This gear carries a servo motor's torque into the reducer of a robot's elbow. The motor shaft is 24 mm in diameter and 45 mm long from its shoulder, with an 8 mm key and an M8 thread in its end; measure everything from that shoulder. Three planet gears of 54 teeth, module 1.25, stand on a 90 mm circle about the shaft, between 82 and 94 mm. The way to them is a 44 mm bore through the reducer, which begins at 17 mm, and there is free room up to 107 mm for whatever holds the gear. Peak torque is 33 N m and speed reaches 3,600 rpm, in grease and in both directions. The motor must come out together with the gear. Yearly need: 1,500.

A centre distance of 45 mm with 54-tooth planets leaves 18 teeth for this gear. Its tip is then only 25 mm across, too small to bore for a 24 mm shaft, so the teeth have to stand in front of the shaft end. That makes a long piece: a 38 mm hub with a 50 mm deep socket, and a slim end with teeth from 81 to 95 mm, 1 mm past the planets on either side.

I turn it from 16MnCr5, hob it and case harden it. A neck of 19 mm behind the teeth is there for the hob to run out. The tooth roots lie on a 19.4 mm circle, so the hob would score a neck of 19.5 mm. Each planet takes 33,000 / 11.25 / 3 = 980 N, about 210 MPa at the tooth root.

The keyway ends in a 32.5 mm recess near the socket's floor. A 31 mm recess is too small: the keyway's corners lie on a 31.6 mm circle, so the slotting tool would run 0.3 mm deep into steel at the end of each stroke. At 32.5 mm the recess leaves a wall of 2.75 mm. A 9 mm hole runs through the toothed end for a long M8 screw into the shaft, so gear and motor leave as one. The hub has 3 mm of room all round in the reducer's bore.

The part in CadQuery (millimetres):

```python
"""Elbow input gear."""

import math
import cadquery as cq

EDGE = 0.5
KEY = (8, 3.3)  # DIN 6885 for the 24 mm shaft: width, depth in the hub
BACKLASH = 0.02  # modules off the teeth of each gear and spline
QUENCH_GROWTH, RUN_OUT = 0.001, 0.06  # of the pitch radius; ovality and pilot play of each gear
INPUT_SOCKET = 50

# Involute teeth of 20 degrees between two heights, one of them on +x.
module, count, z0, z1 = 1.25, 18, 81, 95
pressure = math.radians(20)
pitch = module * count / 2
tip = module * (count + 2)
root = module * (count - 2.5)

# What comes off each tooth: its backlash, and the allowance for a quench after the last cut.
thinning = round(BACKLASH * module + 2 * math.tan(pressure) * (QUENCH_GROWTH * pitch + RUN_OUT), 2)

shaft = 24
length = INPUT_SOCKET - 3
hub, hub_end = 38, 58
neck, bore, recess = 19, 9, 32.5


def polar(r, angle):
    return r * math.cos(math.radians(angle)), r * math.sin(math.radians(angle))


def half_tooth(r):
    """Half the angle that an involute tooth takes at the radius r."""
    here = math.acos(min(1, pitch * math.cos(pressure) / r))
    return math.degrees((math.pi * module / 2 - thinning) / (2 * pitch) + math.tan(pressure) - pressure - math.tan(here) + here)


def hob():
    """The gaps between the teeth, out to a circle beyond their tips."""
    low, start, high = root / 2, pitch * math.cos(pressure), tip / 2 + 0.05
    radii = (low, start, (start + high) / 2, high)
    gaps = cq.Workplane("XY", origin=(0, 0, z0)).circle(tip / 2 + 0.5)
    for k in range(count):
        middle = 360 * k / count
        a = [polar(r, middle - half_tooth(r)) for r in radii]
        b = [polar(r, middle + half_tooth(r)) for r in radii]
        gaps = gaps.lineTo(*a[0]) if k else gaps.moveTo(*a[0])
        gaps = (
            gaps.lineTo(*a[1])
            .threePointArc(a[2], a[3])
            .lineTo(*b[3])
            .threePointArc(b[2], b[1])
            .lineTo(*b[0])
        )
    return gaps.close().extrude(z1 - z0)


blank = (
    cq.Workplane("XZ")
    .polyline([
        # outside
        (shaft / 2 + EDGE, 0),
        (hub / 2 - EDGE, 0),
        (hub / 2, EDGE),
        (hub / 2, hub_end - EDGE),
        (hub / 2 - EDGE, hub_end),
        (tip / 2, hub_end),
        (tip / 2, z0 - 14),
        (neck / 2, z0 - 14),
        (neck / 2, z0),
        (tip / 2, z0),
        (tip / 2, z1 - EDGE),
        (tip / 2 - EDGE, z1),
        # inside
        (bore / 2 + EDGE, z1),
        (bore / 2, z1 - EDGE),
        (bore / 2, INPUT_SOCKET),
        (shaft / 2, INPUT_SOCKET),
        (shaft / 2, INPUT_SOCKET - 1),
        (recess / 2, INPUT_SOCKET - 1),
        (recess / 2, INPUT_SOCKET - 5),
        (shaft / 2, INPUT_SOCKET - 5),
        (shaft / 2, EDGE),
    ])
    .close()
    .revolve(360, (0, 0, 0), (0, 1, 0))
)

width, depth = KEY
keyway = cq.Workplane("XY").box(shaft / 2 + depth, width, length, centered=(False, True, False))

result = blank.cut(hob()).cut(keyway)
```
